- Keeps a litter tray from sliding out of a floor scrubber while it drives. The operator must still free the tray by hand, without tools.
- The tray slides sideways in a steel trough with a flat floor 83 mm wide. Datum: that floor, at the trough's open end.
- With the tray home, its end wall stands 12 mm inside the trough's end. The tray's bottom edge is rounded to 10 mm.
- There is 11 mm of free height above the tray.
- A side squeegee hangs across the tray's way out, 31 mm beyond the trough's end; its rear end bends in to 7 mm from it. The operator unhooks it first, by hand.
- The tray pushes outward in turns and when the machine brushes a rack.
- Water and grit run through the trough.
- One for each machine, 400 a year.

With 11 mm of headroom, the simplest catch is a fixed step that the tray is lifted over. It has no moving part for grit to jam.

It is a bar of S235, 60 mm long, 10 mm wide and 6 mm high, laser-cut and welded to the trough's floor at the open end. It stands 2 mm from the tray's end wall, but meets the tray on its rounded edge, which lies 0.8 mm further back at that height, so the tray has 2.8 mm of play. There is 5 mm of headroom once the tray is lifted clear.

The height has to suit the tray's rounded edge. At 6 mm the step meets the 10 mm radius where the contact leans 24 degrees from level. That end carries half the tray's weight, so without friction it would climb only at a sideways acceleration of about 0.5 / tan 24° = 1.1 g, well above what a turn gives. A hard brush against a rack can pass it: 0.4 m/s sideways, stopped within 5 mm, takes 0.4² / (2 × 0.005) = 16 m/s², or 1.6 g. If the tray then climbs the step, the bent end of the side squeegee stops it about 22 mm from home (12 + 7, and 3 for the tray's rounded corner), still in the trough. The corners are rounded to 2 mm and the piece is tumbled, since hands reach in here.

The part in build123d (millimetres):

```python
"""Tray catch. It stands on the trough's floor, z = 0. Its face towards the tray is x = 0, 10 mm inside the trough's open end, and +x points out of the trough."""

import math
from build123d import *

def rect(u0, u1, v0, v1, radius=0):
    return [(u0, v0, radius), (u1, v0, radius), (u1, v1, radius), (u0, v1, radius)]


def contour(corners, inset=0):
    """A closed wire through corners (u, v, radius), with each side moved inward by inset (one number, or one a side)."""
    count = len(corners)
    points = [Vector(*c[:2]) for c in corners]
    hand = math.copysign(1, sum(points[k - 1].cross(points[k]).Z for k in range(count)))
    insets = inset if isinstance(inset, list) else [inset] * count
    ways = [(points[(k + 1) % count] - points[k]).normalized() for k in range(count)]
    turns = []
    for k, corner in enumerate(corners):
        into, out, before, after = ways[k - 1], ways[k], insets[k - 1], insets[k]
        sine = into.cross(out).Z
        tip = points[k] + (out * before - into * after) * (hand / sine)
        radius = corner[2] if len(corner) > 2 else 0
        radius = radius and max(radius - math.copysign(1, sine * hand) * (before + after) / 2, 0)
        half = math.atan2(abs(sine), into.dot(out)) / 2
        reach = radius * math.tan(half)
        turns.append((tip - into * reach, tip + (out - into).normalized() * radius * (1 / math.cos(half) - 1), tip + out * reach, radius))
    edges = []
    for (start, middle, end, radius), following in zip(turns, turns[1:] + turns[:1]):
        if radius:
            edges.append(Edge.make_three_point_arc(start, middle, end))
        if (following[0] - end).length > 1e-6:
            edges.append(Edge.make_line(end, following[0]))
    return Wire(edges)


def pad(plane, corners, depth, mode=Mode.ADD, both=False):
    extrude(plane * Face(contour(corners)), depth, dir=plane.z_dir, both=both, mode=mode)


def slab(x0, x1, y0, y1, z0, z1, radius=0, mode=Mode.ADD):
    """A box with its upright edges rounded."""
    pad(Plane.XY.offset(z0), rect(x0, x1, y0, y1, radius), z1 - z0, mode)


TRAY_CATCH = (10, 60, 6)  # the tray is lifted over it to come out

wide, long, high = TRAY_CATCH
with BuildPart() as catch:
    slab(0, wide, -long / 2, long / 2, 0, high, 2)

result = catch.part
```
